An idler wheel under a trolley's upper rail keeps the trolley from lifting when its arm leans along the table. This part carries that wheel, cantilevered from a steel plate. Taking the wheel's mid-plane as datum, the hub has a 15 mm bore and is 32 mm long, centred there; its ball bearings are inside. The plate's near face is 40 mm away and the plate is 8 mm thick. It has an upright slot 20.5 mm wide, in which the axle is moved up or down by 2 mm to press the tyre on the rail, and then locked. On the wheel's free side, table legs pass 32 mm from the datum; behind the plate 40 mm is free. The rail pushes with up to 550 N. We need 300 a year, for dry, linty rooms.

The axle needs a seat, a spacer and a clamp, and one turned piece of C45 gives all three. The wheel sits on a 15 mm diameter, 32 mm long, against a 30 mm collar. The collar fills the 24 mm to the plate, and its broad face clamps there wherever the axle stands in the slot.

Behind it a 20 mm stem, 37 mm long, passes through the plate and takes an M20 nut. At the plate 550 N on 40 mm gives 22 N m. Even on the thread's core of about 17 mm that is 46 MPa, so stiffness and a firm clamp set the size more than strength does.

Were the axle round all over, nothing would hold it while the nut is tightened. With friction of 0.15 the thread drags it round with 2.0 N mm for each newton of clamp, and the collar resists with only about 1.9. So the stem's last 8 mm have two flats 14 mm across for a spanner. They begin 3 mm beyond the nut, which is 18 mm high, and the stem ends 29 mm behind the plate, within the 40 mm that is free.

A groove 12 mm in diameter and 1.35 wide takes a retaining clip outside the hub. The axle ends 19.4 mm from the wheel's middle, well short of the legs. It is turned in two set-ups, and the flats are milled in a third.

The model, in build123d:

```python
"""Wheel axle."""

import math
from build123d import *

LEAD = 0.5
RAIL_WIDTH = 40
BACKING_THICK = 12
RAIL_Y = BACKING_THICK + RAIL_WIDTH / 2
WHEEL_WIDTH = 30
AXLE_D = 15
AXLE_STEM = 20
AXLE_FLATS = 14
FLATS_LENGTH = 8
CARRIER_THICK = 8
FRAME_Y = 80


def outline(*corners):
    """A flat face through (x, y) or (x, y, radius) corners."""
    points, turns = [Vector(*c[:2]) for c in corners], []
    for k, corner in enumerate(corners):
        p, radius = points[k], corner[2] if len(corner) > 2 else 0
        a, b = (points[k - 1] - p).normalized(), (points[(k + 1) % len(points)] - p).normalized()
        half = math.radians(a.get_angle(b)) / 2
        turns.append((p + a * (radius / math.tan(half)), p + (a + b).normalized() * (radius / math.sin(half) - radius), p + b * (radius / math.tan(half))) if radius else (p, None, p))
    edges = []
    for (start, middle, end), following in zip(turns, turns[1:] + turns[:1]):
        edges += [Edge.make_three_point_arc(start, middle, end)] if middle is not None else []
        edges += [Edge.make_line(end, following[0])] if (end - following[0]).length > 1e-6 else []
    return Face(Wire(edges))


def spin(*profile, place=Location(), mode=Mode.ADD):
    """Revolves (radius, z) corners about the z axis of a place."""
    revolve(outline(*profile).moved(place * Plane.XZ.location), Axis(Plane(place).origin, Plane(place).z_dir), mode=mode)


def stepped(start, *steps, bore=0, lead=LEAD, place=Location(), mode=Mode.ADD):
    """A turned body: (diameter, end z) steps from start, with lead-in chamfers at both ends."""
    end, r = steps[-1][1], bore / 2
    skin = [p for (d, z1), z0 in zip(steps, [start, *(z for _, z in steps)]) for p in ((d / 2, z0), (d / 2, z1))]
    inside = [(r + lead, end), (r, end - lead), (r, start + lead), (r + lead, start)] if bore and lead else [(r, end), (r, start)]
    if lead:
        skin = [(skin[0][0] - lead, start), (skin[0][0], start + lead), *skin[1:-1], (skin[-1][0], end - lead), (skin[-1][0] - lead, end)]
    spin(*skin, *inside, place=place, mode=mode)


def wheel_seat(hub):
    """The start and the steps of an axle's end, with the groove for a DIN 6799 clip of 12."""
    return -hub - 3.4, (AXLE_D, -hub - 1.35), (12, -hub), (AXLE_D, hub)


web = FRAME_Y - CARRIER_THICK - RAIL_Y
end = web + 29 + FLATS_LENGTH
with BuildPart() as axle:
    stepped(*wheel_seat(WHEEL_WIDTH / 2 + 1), (30, web), (AXLE_STEM, end))
    with Locations(*[(0, side * (AXLE_FLATS + AXLE_STEM) / 2, end) for side in (-1, 1)]):  # a spanner holds the axle here while its nut is tightened
        Box(AXLE_STEM, AXLE_STEM, 2 * FLATS_LENGTH, mode=Mode.SUBTRACT)

result = axle.part
```
